Spray and draught must stay inside a centrifuge's chamber when its hinged lid is shut, but one hand has to shut that lid with less than 30 N, and once unlocked it must rise by itself clear of the hook at its front. Taking radii from the spindle and heights from the flat top of the chamber's collar, the lid pressed home has a downward rim from radius 106.2 to 108.3 mm that ends 4 mm up and is free for 296 degrees, the hinges and an air outlet taking up the rest; the collar's top runs from radius 106 to 107.8 mm, and the mouth inside it narrows to 103.2 mm at 19.2 mm below. The latched lid stands 0.6 mm higher than that. Springs at the hinges carry its weight. Blood and 70% ethanol touch the seal, and 3,000 are needed a year.

The free rim is about 550 mm long (296/360 × 2π × 107). Rubber squeezed along all of it would make the lid too heavy to shut, so I gave sealing and lifting to different features of one moulded EPDM ring, a rubber that stands ethanol.

A channel grips the lid's rim, 0.1 mm tighter on each side, and is glued there. From its inner edge a lip, about 1 mm thick at its neck, hangs 3 mm below the collar's top into the mouth. There a bead wipes the wall with 0.25 mm of interference when the lid is pressed home, and about 0.2 mm when latched. The lip bends and isn't crushed, so it costs little force, and the 26 degree slope under the bead guides it in. It keeps spray back but isn't airtight.

The channel's underside stays 2.5 mm above the collar. Only a buffer 2.4 mm wide, 6 degrees beside the front centre, lands on it. It is squeezed by 1.5 mm when the lid is pressed home, and still by 0.9 mm when latched, so it lifts the freed lid. I estimate 15 N for it, still to be tested.

The model, in OpenSCAD:

```openscad
// Lid seal. A channel of 60 Shore A that grips the lid's rim. Its lip wipes the chamber's mouth;
// its buffer stops the lid, and lifts it clear of the unlocked hook.
// z = 0 is the collar's top with the lid pressed home, and the front is -y.
// Only COLLAR_Z and SKIRT_Z are heights over the bench.

$fn = 360;
eps = 0.1;

COLLAR_Z = 198;
CHAMBER_R = 106;
COLLAR_T = 2.5;
SKIRT_R = 103.2;
SKIRT_Z = 178.8;
LINER_Z = 4;
SEAL_ARC = 296;
SEAL_Z = 2.5;
SEAL_TIP = -3;
// the lip's bead in the mouth, and a buffer on the collar beside the front centre
SEAL_PRESS = 0.25;
BUFFER_PRESS = 1.5;
BUFFER_ARC = 1.3;
BUFFER_ANGLE = -6;

a = CHAMBER_R + 0.2;
b = CHAMBER_R + COLLAR_T - 0.2;
low = -BUFFER_PRESS;
mouth = CHAMBER_R + low * (CHAMBER_R - SKIRT_R) / (COLLAR_Z - SKIRT_Z);

function xy(c) = [c[0], c[1]];
function unit(v) = v / norm(v);

// The points of an arc that rounds corner p, between its neighbours.
function rounded(before, p, after, radius, steps = 12) =
    let (
        u = unit(before - p),
        v = unit(after - p),
        half = acos(u * v) / 2,
        centre = p + unit(u + v) * radius / sin(half),
        from = p + u * radius / tan(half) - centre,
        start = atan2(from[1], from[0]),
        sweep = sign(cross(-u, v)) * (180 - 2 * half)
    )
    [for (i = [0:steps]) let (t = start + sweep * i / steps) centre + radius * [cos(t), sin(t)]];

// A face through corners [x, y] or [x, y, radius].
module outline(corners) {
    n = len(corners);
    polygon([
        for (i = [0:n - 1])
            let (c = corners[i])
            each len(c) == 3
                ? rounded(xy(corners[(i + n - 1) % n]), xy(c), xy(corners[(i + 1) % n]), c[2])
                : [c]
    ]);
}

// A profile [r, z] revolved about z; an arc lies evenly about -y.
module turned(corners, arc = 360) {
    rotate([0, 0, -90 - arc / 2])
        rotate_extrude(angle = arc, convexity = 6)
            outline(corners);
}

union() {
    turned([
        [a - 2, SEAL_Z], [a - 1.5, 9], [a + 0.1, 9], [a + 0.1, LINER_Z],
        [b - 0.1, LINER_Z], [b - 0.1, 9], [b + 1.4, 9], [b + 2.4, SEAL_Z, 0.8],
        [a + 0.3, SEAL_Z, 0.8], [a - 0.8, low + 1], [mouth + SEAL_PRESS, low],
        [a - 0.9, SEAL_TIP], [a - 1.7, SEAL_TIP]
    ], arc = SEAL_ARC);

    rotate([0, 0, BUFFER_ANGLE])
        turned([
            [a - 1, SEAL_Z + eps], [b + 0.7, SEAL_Z + eps], [b + 0.7, SEAL_Z],
            [b - 0.7, low, 0.5], [a - 1, low]
        ], arc = BUFFER_ARC);
}
```
